A terminal box sits on the neck of a motor frame, and the joint between them must keep out water from a hose (IP55) while the frame runs warm. Taking the centre of the neck's milled top as the datum, that face is a rim 67 mm square outside and 59 mm inside, with a post in each corner; the box has an as-cast underside and stands on the posts on four metal feet, 8.6 mm across at the root and 0.8 mm high, at x and y of plus and minus 26 mm. Six motor leads rise in two bundles, 5.2 mm across, at x of plus and minus 13.5 mm and y of 22 mm, with lugs 8 mm wide that go through one at a time, into a floor opening of 37.7 x 12.7 mm centred between them; we need 20,000 of these seals a year.

The feet fix the gap at 0.8 mm, so the seal's free thickness sets how hard it is pressed. I use 1 mm nitrile rubber: it gives 0.2 mm, or 20 %, and follows the as-cast underside of the box. The feet carry the clamping force, so the screws do not slacken as the rubber settles.

It is cut from sheet on a steel-rule die, since every edge runs straight through. The outline is 67.4 mm square and covers the whole rim. Inside the rim I leave the sheet whole except for one window and the holes for the feet, because a bare frame about 4 mm wide would twist while it is being laid in place.

The window is 38 x 13 mm, so its edge lies 0.2 mm back from the floor opening and stays off the leads, and the 8 mm lugs pass. Four 9 mm holes clear the feet by 0.2 mm all round at the root. That leaves 3.2 mm of rubber between each hole and the outer edge.

CAD program (CadQuery, mm):

```python
"""Box gasket."""

import cadquery as cq


def both_sides(*places):
    return [(side * x, y) for x, y in places for side in (1, -1)]


def corners(x, y):
    return [(x, y), (-x, y), (-x, -y), (x, -y)]


NECK = 66
NECK_SCREWS = corners(26, 26)
LEAD_HOLES = both_sides((13.5, 22))
RUBBER = 1
BOX_FOOT = 8.4


def lead_window(thickness):
    return (
        cq.Workplane("XY", origin=(0, LEAD_HOLES[0][1], 0))
        .rect(38, 13)
        .extrude(thickness)
        .edges("|Z")
        .fillet(4)
    )


thickness = RUBBER
d = BOX_FOOT + 0.6
holes = NECK_SCREWS

result = (
    cq.Workplane("XY")
    .rect(NECK + 1.4, NECK + 1.4)
    .extrude(thickness)
    .edges("|Z")
    .fillet(4)
    .cut(lead_window(thickness))
    .cut(cq.Workplane("XY").pushPoints(holes).circle(d / 2).extrude(thickness))
)
```
